Spare grinding wheels are kept in the machine's column, and this door shuts them in. Datum is the centre of the opening, which is 152 wide and 226 high in a flat front wall.

- **Hinges:** two lift-off hinges on the right, barrel 12, length 60. Their axis is 92.1 from the centre and 6 in front of the wall; their middles are 68 above and below the centre.
- **Latch:** a 10 mm shaft, 60 left and 10 up. It turns a quarter, from a stop pointing right to one pointing up. Its 3 mm stop pin runs on a 9 mm radius. The latch needs 14 mm between the wall and the back of the door's face.
- **Plates:** two, on 3 mm rivets. One pair is 100 apart, 75 up; the other is 62 apart, 27 up.

The door gets knocks from feet and trolleys. Make 300 a year.

The latch wants the face 14 mm off the wall, and the door must lap the opening. One folded pan does both. I cut it from 2 mm DC01 by laser and fold all four edges back at 45 degrees, which also stiffens the face against knocks. The flat face is 144 x 222. The folded edges meet the wall about 11 mm outside the opening at the sides and 13 at top and bottom.

The edges are mitred at the corners, and a 2 mm radius relief at each keeps the bends from running into one another. The latch's shaft gets a 10.3 hole. Beside it an arc slot, 3.5 wide, gives the pin exactly its quarter turn, so the door itself is the stop. The web between hole and slot is 2.1 mm, one sheet thickness. Rivet holes are 3.1. The hinge halves are welded on before painting.

The model, in CadQuery:

```python
"""Door.

The origin is the middle of the face's front, 16 in front of the opening's centre in the wall.
x runs right, y up and z away from the wall. DOOR_Z, LATCH_Z, NAME_Z and TAG_Z are heights above the floor.
"""

from math import cos, degrees, radians, sin
import cadquery as cq

THIN, THIN_R = 2, 2  # sheet and its inside bend radius
DOOR_W, DOOR_H, DOOR_Z, DOOR_DEEP, DOOR_BEVEL = 144, 222, 325, 14, 45  # flat face; depth inside
LATCH_X = -60
LATCH_Z = 335
LATCH_D = 10
LATCH_PIN = (3, 10)
LATCH_PIN_R = 9
LATCH_TURN = 90
NAME_SIZE = (110, 30)
NAME_Z = 400
TAG_SIZE = (72, 28)
TAG_Z = 352
TAG_INSET = 5

NAME_SEATS = [(side * (NAME_SIZE[0] / 2 - TAG_INSET), NAME_Z - DOOR_Z) for side in (-1, 1)]
TAG_SEATS = [(side * (TAG_SIZE[0] / 2 - TAG_INSET), TAG_Z - DOOR_Z) for side in (-1, 1)]


def flange(out, half):
    """A bend and its leg, on the +X edge of a plate out wide and half long, folding down."""
    mitre = [(0, half / 2 - relief), (1, half / 2 + 1.8), (leg, half / 2 + DOOR_DEEP + 0.5)]
    corners = mitre + [(u, -v) for u, v in reversed(mitre)]
    axis_z = -THIN - THIN_R
    bend = (
        cq.Workplane("YZ", origin=(out / 2, 0, 0))
        .center(0, -THIN / 2)
        .rect(half - 2 * relief, THIN)
        .revolve(DOOR_BEVEL, (0, axis_z + THIN / 2), (1, axis_z + THIN / 2))
    )
    side = (
        cq.Workplane("XY", origin=(out / 2, 0, -THIN))
        .polyline(corners)
        .close()
        .extrude(THIN)
        .rotate((out / 2, 0, axis_z), (out / 2, 1, axis_z), DOOR_BEVEL)
    )
    return bend.union(side)


def polar(r, angle, along=0):
    """A point on a circle, moved along the tangent there."""
    a = radians(angle)
    return r * cos(a) - along * sin(a), r * sin(a) + along * cos(a)


SLOT_PLAY = 0.5

leg = (DOOR_DEEP - THIN_R * (1 - cos(radians(DOOR_BEVEL)))) / sin(radians(DOOR_BEVEL))
relief = 2

door = (
    cq.Workplane("XY")
    .rect(DOOR_W, DOOR_H)
    .extrude(-THIN)
    .rarray(DOOR_W, DOOR_H, 2, 2)
    .circle(relief)
    .cutBlind(-THIN)
)
for out, half, turn in ((DOOR_W, DOOR_H, 0), (DOOR_W, DOOR_H, 180), (DOOR_H, DOOR_W, 90), (DOOR_H, DOOR_W, 270)):
    door = door.union(flange(out, half).rotate((0, 0, 0), (0, 0, 1), turn))

# a slot in which a peg has room for the sweep and no more
slack = degrees(SLOT_PLAY / 2 / LATCH_PIN_R)
start, end = slack, LATCH_TURN - slack
slot_r = (LATCH_PIN[0] + SLOT_PLAY) / 2
inner, outer = LATCH_PIN_R - slot_r, LATCH_PIN_R + slot_r
latch = (
    cq.Workplane("XY", origin=(LATCH_X, LATCH_Z - DOOR_Z, 0))
    .circle((LATCH_D + 0.3) / 2)
    .moveTo(*polar(outer, start))
    .threePointArc(polar(outer, LATCH_TURN / 2), polar(outer, end))
    .threePointArc(polar(LATCH_PIN_R, end, slot_r), polar(inner, end))
    .threePointArc(polar(inner, LATCH_TURN / 2), polar(inner, start))
    .threePointArc(polar(LATCH_PIN_R, start, -slot_r), polar(outer, start))
    .close()
    .extrude(-THIN)
)
seats = cq.Workplane("XY").pushPoints(NAME_SEATS + TAG_SEATS).circle(3.1 / 2).extrude(-THIN)

result = door.cut(latch).cut(seats)
```
